Latex tubes are stretched between two manifolds and pulsed with saline 60 times a second. This fitting joins one end of a tube to a port; 720 are used a year.

Requirements, from the manifold's face:

- The port is threaded M10 × 1 for 13.5 mm, then drilled 9 mm.
- Round its mouth is a recess 13.5 mm across and 1.15 mm deep, for an O-ring of 10 × 1.5 mm, which the fitting must cover and squeeze.
- The tube is 6.4 mm bore and 8 mm outside. Its end comes to 10 mm from the face, and it is tied on with 0.5 mm twine, three turns side by side.
- Pressure reaches 1.1 bar.
- The moving saline must meet as little inertia as possible.
- Saline is at 37 °C for months, and tubes are changed by hand.

The inertia of saline in a bore grows as the bore's area shrinks, so the passage should be narrow only where the tube forces it. I bore 6 mm through thread and hexagon, and 4.5 mm only from there through the barb. Carrying 4.5 mm all the way would give the wide part 1.8 times the inertia.

The barb is 7.5 mm, which stretches the 6.4 mm latex by 17%. Behind it a 6.5 mm neck, 4 mm long, takes the three turns of twine, with 1 mm of wall left. A 10 mm round collar stops the tube's end at the right place.

The hexagon is 14 mm across flats, just enough to cover the 13.5 mm recess, and its face squeezes the O-ring by 23%. The thread is 12 mm long, so it never bottoms. Acetal turns cleanly and is unharmed by saline. The thread end is turned first and the barb second, then the hexagon is milled.

The model, in FreeCAD:

```python
"""Tube fitting. Narrow only in the barb: the saline in the bores is most of what the motors accelerate."""

import math

import FreeCAD as App
import Part
from FreeCAD import Vector

FITTING_THREAD = 10
FINE_PITCH = 1
FITTING_THREAD_L = 12
FINE_RELIEF = 2.5
FITTING_D, FITTING_AF, FITTING_HEX_L, FITTING_L, FITTING_BORE, FITTING_INLET = 16, 14, 7, 10, 4.5, 6
BARB_D, BARB_STEM, BARB_TIP, BARB_L, BARB_NECK = 7.5, 6.5, 6, 10, 4


def half_section(points):
    """A profile of (radius, z) points, to revolve about z."""
    corners = [Vector(0, r, z) for r, z in points]
    return Part.Face(Part.makePolygon(corners + corners[:1]))


def hexagon(across, z=0):
    radius = across / 2 / math.cos(math.pi / 6)
    corners = [Vector(radius * math.cos(i * math.pi / 3), radius * math.sin(i * math.pi / 3), z) for i in range(6)]
    return Part.Face(Part.makePolygon(corners + corners[:1]))


def stud_profile(d, pitch, length, relief):
    """A male thread below z = 0, from its tip to the shoulder, with chamfer and relief."""
    root = d / 2 - 0.8 * pitch
    return [(root, -length), (d / 2, -length + 0.8 * pitch), (d / 2, -relief), (root, -relief), (root, 0)]


FITTING_STUD = stud_profile(FITTING_THREAD, FINE_PITCH, FITTING_THREAD_L, FINE_RELIEF)
FITTING_BARB = [(FITTING_D / 2, FITTING_HEX_L), (FITTING_THREAD / 2, FITTING_HEX_L), (FITTING_THREAD / 2, FITTING_L), (BARB_STEM / 2, FITTING_L), (BARB_STEM / 2, FITTING_L + BARB_NECK),
                (BARB_D / 2, FITTING_L + BARB_NECK), (BARB_D / 2, FITTING_L + BARB_NECK + 2), (BARB_TIP / 2, FITTING_L + BARB_L)]

bore = [(FITTING_BORE / 2, FITTING_L + BARB_L), (FITTING_BORE / 2, FITTING_HEX_L + 0.3), (FITTING_INLET / 2, FITTING_HEX_L), (FITTING_INLET / 2, -FITTING_THREAD_L)]
fitting = half_section([*FITTING_STUD, (FITTING_D / 2, 0), *FITTING_BARB, *bore]).revolve(Vector(0, 0, 0), Vector(0, 0, 1), 360)
fitting = fitting.common(hexagon(FITTING_AF, -(FITTING_L + BARB_L)).extrude(Vector(0, 0, 2 * (FITTING_L + BARB_L))))

result = fitting
Part.show(result)
```
